The installer's copper supply wire, 10 to 6 AWG, ends in this connector, which passes 33 A at 480 V to a fuse in an outdoor box. It sits under the fuse's tag on an M8 post, with the tag and an 18 mm washer reaching 9 mm from the post's axis; an M4 thread 15 mm from that axis, toward the incoming wire, is there to hold it when the fuse is out and also clamps a lamp lead's ring under an 8 mm screw head. The seat is a channel 22.6 mm wide, the wire may be pulled with 100 N, and 6,000 connectors are needed a year.

One L-shaped section does for every connector, so 6101-T6 aluminium is extruded, sawn into 22 mm lengths, drilled, tapped and tinned. The tin protects the contact with copper.

The tongue is 4 mm thick. At the 8.4 mm post hole, (22 − 8.4) × 4 = 54 mm² carries 33 A at 0.6 A/mm². The 4.5 mm hole for the M4 screw is 15 mm from the post, so the screw's head clears the fuse washer by 2 mm and the wire block, which starts at 23 mm, by 4 mm.

That block is 12 mm long and 20 mm high. Its 6.5 mm bore takes the wire, and an M6 set screw comes down from the top. The height leaves 9 mm of thread above the bore, about one and a half diameters, which soft aluminium needs. The thread runs on past the bore's middle, so the screw also reaches the thinnest wire.

The model, in OpenSCAD:

```openscad
// Terminal lug.

$fn = 96;

FIX_HOLE = 4.5;
FIX_X = 15;
LUG_HOLE = 8.4;
LUG_W = 22;
LUG_TAIL = 9;
TONGUE_T = 4;
LUG_STEP = 23;
LUG_END = 35;
LUG_H = 20;
LUG_R = 1;
LUG_BORE = 6.5;
LUG_BORE_Z = 7.5;
SET_D = 6;
SET_TAP_Z = 5.5;
SET_DRILL = 5;
SET_DRILL_Z = 4;
SET_X = (LUG_STEP + LUG_END) / 2;
eps = 0.01;

module lug_section() {
    offset(r = LUG_R) offset(delta = -LUG_R)
        offset(r = -LUG_R) offset(delta = LUG_R)
            polygon([
                [-LUG_TAIL, 0],
                [LUG_END, 0],
                [LUG_END, LUG_H],
                [LUG_STEP, LUG_H],
                [LUG_STEP, TONGUE_T],
                [-LUG_TAIL, TONGUE_T]
            ]);
}

module tongue_hole(d) {
    translate([0, 0, -eps])
        cylinder(h = TONGUE_T + 2 * eps, d = d);
}

difference() {
    rotate([90, 0, 0])
        linear_extrude(height = LUG_W, center = true)
            lug_section();

    tongue_hole(LUG_HOLE);
    translate([FIX_X, 0, 0])
        tongue_hole(FIX_HOLE);

    translate([LUG_STEP - LUG_R, 0, LUG_BORE_Z])
        rotate([0, 90, 0])
            cylinder(h = LUG_END - LUG_STEP + LUG_R + eps, d = LUG_BORE);

    translate([SET_X, 0, SET_TAP_Z])
        cylinder(h = LUG_H - SET_TAP_Z + eps, d = SET_D);
    translate([SET_X, 0, SET_DRILL_Z])
        cylinder(h = LUG_H - SET_DRILL_Z + eps, d = SET_DRILL);
}
```
